The front of a mower's camera housing wants a smooth dark panel that hides the joints round the camera's parts and gives the sealant an edge to bond to. Datum: the middle of the face's lower edge.

The face is flat, 130 mm wide and 37 high, with 11 mm upper corners. It is 2.5 mm thick and can be recessed for your panel, but it must keep at least 1 mm behind it. An ornamental groove runs round the face; all inside 122 by 28 mm, centred 19 mm up, is free. Three round parts of the camera come through, all 19.5 mm up: the lens barrel, 20.6 mm, at x = -10.5; a light sensor, 3 mm, at x = 4; and an infrared lamp, 5 mm, at x = 18. None of them may look through the panel.

Hose water, sun and grass dust. 10,000 a year.

The panel only has to look dark and take sealant, and the optics pass through it. A flat piece of smoked polycarbonate sheet is enough, with its outline and holes milled. A moulded panel would need a polished tool for the same surface.

It is 1.2 mm thick, so a recess that makes it flush leaves 1.3 mm of the face behind it. The outline is 117 by 24 mm with 7 mm corners, centred on the line of the lens. That keeps it at least 1.5 mm inside the groove along every side.

The three holes are 21, 3.4 and 5.4 mm. Each leaves 0.2 mm round its part, a gap that sealant can bridge and that hides the joint from outside. The smallest bridges, above and below the lens, are (24 - 21) / 2 = 1.5 mm wide; the one between lens and light sensor is 2.3 mm. 1.5 mm is only 1.25 times the sheet's thickness, and the wedge-shaped rules of a steel-rule die could bend or crack so narrow a strip. A 2 mm milling cutter does not spread the sheet and fits the smallest hole, so the panel is milled.

The model, in build123d:

```python
"""Camera window."""

import math
from build123d import *

ADD = Mode.ADD
CUT = Mode.SUBTRACT
ASIDE = Mode.PRIVATE
DRAFT = 1
WINDOW = (117, 24, 7, 0, 19.5)
WINDOW_T = 1.2
LENS_X = -10.5
LENS_D = 21
EYES = [(4, 4), (18, 6)]


def rise(run, degrees):
    return run * math.tan(math.radians(degrees))


def oblong(w, h, r=0, u=0, v=0):
    return [(u + i * w / 2, v + j * h / 2, r) for i, j in ((1, -1), (1, 1), (-1, 1), (-1, -1))]


def anticlockwise(corners):
    area = sum(a[0] * b[1] - a[1] * b[0] for a, b in zip(corners, [*corners[1:], corners[0]]))
    return [(*c, 0)[:3] for c in (corners if area > 0 else corners[::-1])]


def legs(corners):
    """Each corner with its radius and the directions in which the outline comes and goes."""
    corners = anticlockwise(corners)
    points = [Vector(u, v) for u, v, _ in corners]
    return [(p, c[2], (p - points[k - 1]).normalized(), (points[(k + 1) % len(points)] - p).normalized()) for k, (p, c) in enumerate(zip(points, corners))]


def grown(corners, by):
    """The outline moved outward."""
    out = []
    for p, r, come, go in legs(corners):
        q = p + Vector(come.Y + go.Y, -come.X - go.X) * (by / (1 + come.dot(go)))
        out.append((q.X, q.Y, r and max(r + by * math.copysign(1, come.cross(go).Z), 0.5)))
    return out


def outline(corners):
    """A face from corners (u, v) or (u, v, radius)."""
    ends, edges = [], []
    for p, r, come, go in legs(corners):
        back = rise(r, come.get_angle(go) / 2)
        ends.append((p - come * back, p + go * back, come))
    for (start, end, come), following in zip(ends, [*ends[1:], ends[0]]):
        if (end - start).length > 1e-6:
            edges.append(Edge.make_tangent_arc(start, come, end))
        if (following[0] - end).length > 1e-6:
            edges.append(Edge.make_line(end, following[0]))
    return Face(Wire(edges, sequenced=True))


def pad(corners, start, end, draft=DRAFT, mode=ADD, on=Plane.XY):
    """Extrudes an outline from one level of a plane to another; it narrows on the way by the draft."""
    if draft < 0:
        corners, start, end, draft = grown(corners, rise(abs(end - start), -draft)), end, start, -draft
    face = on.offset(start) * outline(corners)
    if face.normal_at().dot(on.z_dir) * (end - start) < 0:
        face = -face
    solid = Solid.extrude_taper(face, on.z_dir * (end - start), draft) if draft else Solid.extrude(face, on.z_dir * (end - start))
    if mode != ASIDE:
        add(solid, mode=mode)
    return solid


def pegs(places, d, start, end, draft=0.6, mode=ADD, on=Plane.XY):
    """Round bosses or holes of diameter d at the start level, which narrow toward the end level."""
    length, way = abs(end - start), on.z_dir * math.copysign(1, end - start)
    seats = [Plane(on.from_local_coords((u, v, start)), x_dir=on.x_dir, z_dir=way) for u, v in places]
    solids = [Solid.make_cone(d / 2, d / 2 - rise(length, draft), length, seat) if draft else Solid.make_cylinder(d / 2, length, seat) for seat in seats]
    if mode != ASIDE:
        add(solids, mode=mode)
    return solids


v = WINDOW[4]
with BuildPart() as window:
    pad(oblong(*WINDOW), -WINDOW_T, 0, 0)
    pegs([(LENS_X, v)], LENS_D, 0, -WINDOW_T, 0, CUT)
    for x, d in EYES:
        pegs([(x, v)], d - 0.6, 0, -WINDOW_T, 0, CUT)

result = window.part
```
